Two live charging contacts sit on the metal rear panel of a mobile robot, where a dock's sprung fingers meet them. They need a carrier that insulates them from the panel. The datum is the carrier's centre; sizes in mm.
- Contacts: 60 x 20 x 4 with round ends, centred 40 either side. Each has two M4 studs 30 apart that pass through to the rear.
- Panel: M4 nuts 81 either side of the centre. Openings of 45 x 15 behind each contact clear the studs and their nuts.
- The cover's opening round the carrier is 192 wide; its upper edge is 16 above the centre.
- Charging at 29.2 V and 5 A, indoors.
- 150 a year.

The strip is glass-epoxy sheet, FR-4 rated V-0 under UL 94. It insulates, is tough enough for daily docking and can be had in black. At this volume a flat strip milled from 8 mm sheet needs no mould. Acetal could be laser-cut, but it burns readily (UL 94 HB), and here it would hold live joints that pass 146 W while the robot charges alone: a stud that works loose and heats up could set it alight. V-0 sheet may char there, but a flame on it goes out by itself.

The strip is 180 x 24 mm, which leaves 6 mm to the cover at each end and 4 mm above. It shows a 2 mm margin above and below the contacts. Its 8 mm thickness holds the live copper that far off the metal panel. The contacts' ends stay about 7 mm from the heads of the mounting screws, and 20 mm from each other.

Six plain 4.5 mm holes do all the fastening: two for the panel's nuts and four for the studs. The studs' nuts bear on the strip's back, inside the panel's openings. The corners are rounded to 5 mm.

CAD program (CadQuery, mm):

```python
"""Contact block."""

import cadquery as cq

CONTACT_X = 40
CONTACT_SCREWS = 30
BLOCK = (180, 24, 8)  # milled from FR-4 sheet rated V-0: it holds live joints
BLOCK_SCREWS = 162
CLEAR = {3: 3.4, 4: 4.5, 5: 5.5, 6: 6.6, 8: 9}

block = (
    cq.Workplane("XY")
    .box(*BLOCK, centered=(True, True, False))
    .edges("|Z")
    .fillet(5)
    .faces(">Z")
    .workplane(origin=(0, 0, BLOCK[2]))
    .pushPoints([(side * BLOCK_SCREWS / 2, 0) for side in (-1, 1)])
    .hole(CLEAR[4])
    .faces(">Z")
    .workplane(origin=(0, 0, BLOCK[2]))
    .pushPoints(
        [
            (side * CONTACT_X + end * CONTACT_SCREWS / 2, 0)
            for side in (-1, 1)
            for end in (-1, 1)
        ]
    )
    .hole(CLEAR[4])
)

result = block
```
